Motors leave us singly by parcel, and their power contacts must arrive clean and straight. Please design the cover for that socket.

The socket has an upright collar, 15.6 × 7.6 outside with 1.5 corner radii, 5.5 high, standing on a flat base of 23.2 × 14.8. The contacts end below the collar's rim. Above the base there is 16 mm of free height.

The cover must stay on through handling and vibration, and come off by hand without tools, perhaps with oily fingers. It may be put back if the motor is stored. It carries no load beyond knocks in the carton. We need 30,000 a year, at very little cost.

Soft TPE can grip the collar by its own stretch, so the cap needs no latch and cannot scratch the socket. It is one small moulding, stripped off its core.

The cavity's mouth is 15.3 × 7.3, which is 0.3 tight on the collar both ways. It is 5.6 deep, so the cap comes down on the base just before its roof touches the rim. The cavity narrows by 0.75°, for release from the core and a firmer hold near the top.

Outside, the cap measures 18.2 × 10.2 at the foot, with walls of about 1.45 there to cushion knocks. Above 6.6 it draws in to the root of an upright pull tab, 10 long and 2 thick, reaching 15 above the base. Without the tab, oily fingers would slide off: a tip of 1.4 × 1.2 with sloping sides gives them no hold, pinching the walls presses them harder on the collar, and the foot leaves no gap for a nail. Along the tab's top edge runs a bead, 3.5 thick and 2 high, which stands out 0.75 on each side for the fingers to pull under; the outer mould parts along the tab to free the bead. The shoulder is rounded 1.8, and the bead's top 0.8, so that they do not catch on packing.

CAD program (FreeCAD, mm):

```python
"""Power cap."""

import math

import FreeCAD as App
import Part
from FreeCAD import Vector

power_shroud = (15.6, 7.6, 5.5)
power_cap = (6.6, 9.9)
cap_wall, cap_grip, cap_draft = 1.3, 0.3, 0.75
tab_length, tab_t, tab_top = 10, 2, 15  # the pull tab; its top is measured from the socket's base
bead_t, bead_h = 3.5, 2  # along the tab's top edge, so that oily fingers do not slide off
collar = power_shroud
heights = power_cap
lift = 0.0
lip = 0.0


def rounded_rectangle(length, width, radius, z):
    x, y = length / 2, width / 2
    cx, cy = x - radius, y - radius
    up = Vector(0, 0, 1)
    return Part.Wire([
        Part.makeLine(Vector(-cx, -y, z), Vector(cx, -y, z)),
        Part.makeCircle(radius, Vector(cx, -cy, z), up, 270, 360),
        Part.makeLine(Vector(x, -cy, z), Vector(x, cy, z)),
        Part.makeCircle(radius, Vector(cx, cy, z), up, 0, 90),
        Part.makeLine(Vector(cx, y, z), Vector(-cx, y, z)),
        Part.makeCircle(radius, Vector(-cx, cy, z), up, 90, 180),
        Part.makeLine(Vector(-x, cy, z), Vector(-x, -cy, z)),
        Part.makeCircle(radius, Vector(-cx, -cy, z), up, 180, 270),
    ])


(length, width, depth), (side, tip) = collar, heights
part = Part.makeLoft([
    rounded_rectangle(length + 2 * cap_wall, width + 2 * cap_wall, 2.8, 0),
    rounded_rectangle(length + 2 * cap_wall - 0.6, width + 2 * cap_wall - 0.6, 2.6, side),
    rounded_rectangle(length / 3 + 1, width / 3 + 1, 1.3, side + (tip - side) * 0.55),
    rounded_rectangle(1.4, 1.2, 0.5, tip),
], True, True)
part = part.makeFillet(1.8, [e for e in part.Edges if abs(e.CenterOfMass.z - side) < 0.01])
if lip:
    part = part.makeFillet(lip, [e for e in part.Edges if abs(e.CenterOfMass.z) < 0.01])

# the tab and its bead; the loft's tip ends inside the tab
profile = [
    (-tab_t / 2, side),
    (tab_t / 2, side),
    (tab_t / 2, tab_top - bead_h),
    (bead_t / 2, tab_top - bead_h),
    (bead_t / 2, tab_top),
    (-bead_t / 2, tab_top),
    (-bead_t / 2, tab_top - bead_h),
    (-tab_t / 2, tab_top - bead_h),
    (-tab_t / 2, side),
]
tab = Part.Face(Part.makePolygon([Vector(-tab_length / 2, y, z) for y, z in profile]))
part = part.fuse(tab.extrude(Vector(tab_length, 0, 0))).removeSplitter()
part = part.makeFillet(0.8, [e for e in part.Edges if abs(e.CenterOfMass.z - tab_top) < 0.01])

socket_depth = depth - lift + 0.1
inset = socket_depth * math.tan(math.radians(cap_draft))
socket = Part.makeLoft([
    rounded_rectangle(length - cap_grip, width - cap_grip, 1.5, 0),
    rounded_rectangle(length - cap_grip - 2 * inset, width - cap_grip - 2 * inset, 1.5 - inset, socket_depth),
], True, True)

result = part.cut(socket)
Part.show(result)
```
